The focus wheel of a pair of opera glasses has a soft pearly ring, 6 mm wide and 19.8 mm across its sides, cemented on the hub of a metal sleeve. Behind the ring the sleeve has its own 19.4 mm cheek; this part closes the front, matches that cheek to the eye and holds the ring firmly when a finger pushes with 30 N. Taking the ring's front face as zero, the hub ends 0.1 mm behind it. Ahead of it the sleeve has a 10 x 0.5 mm thread from 0.9 to 3.8 mm and then tapers to 8.45 mm in diameter at 4.5 mm. A fixed plate lies 14.5 mm ahead. The yearly need is 400.

This is a nut that has to look like a moulding. I turn it from C360 brass, 19.4 mm across, with a rounded disc edge, a cone and an 11.6 mm bead, so it mirrors the sleeve's own cheek.

The inside thread is 10 mm, and the full length of 4.6 mm covers both the sleeve's thread and its taper. Nearly six turns engage.

The face towards the ring is dished 0.8 mm deep from 18 mm diameter inward. It therefore presses on the ring only in a narrow band near the edge, where the clamping steadies the ring best and no gap shows. The dish also keeps the cheek off the hub, so tightening always loads the ring.

The model, in CadQuery:

```python
"""Wheel cheek."""

import cadquery as cq

CHEEK_D, CHEEK_BEAD_D, CHEEK_H = 19.4, 11.6, 4.6
CHEEK_THREAD = 10
CHEEK_DISH_D, CHEEK_DISH = 18, 0.8                            # so that the cheek clamps the rim near its edge

r, bead = CHEEK_D / 2, CHEEK_BEAD_D / 2

# disc, cone and bead
piece = (
    cq.Workplane("XZ")
    .polyline([
        (CHEEK_THREAD / 2, CHEEK_DISH),
        (CHEEK_DISH_D / 2, 0),
        (r, 0),
        (r, 0.9),
        (bead, 1.8),
        (bead, CHEEK_H - 0.6),
        (CHEEK_THREAD / 2, CHEEK_H),
    ])
    .close()
    .revolve(360, (0, 0), (0, 1))
)

# each round edge has its centre on the axis
for z, radius in ((0.9, 0.5), (1.8, 0.6), (CHEEK_H - 0.6, 1)):
    piece = piece.edges(cq.selectors.NearestToPointSelector((0, 0, z))).fillet(radius)

result = piece
```
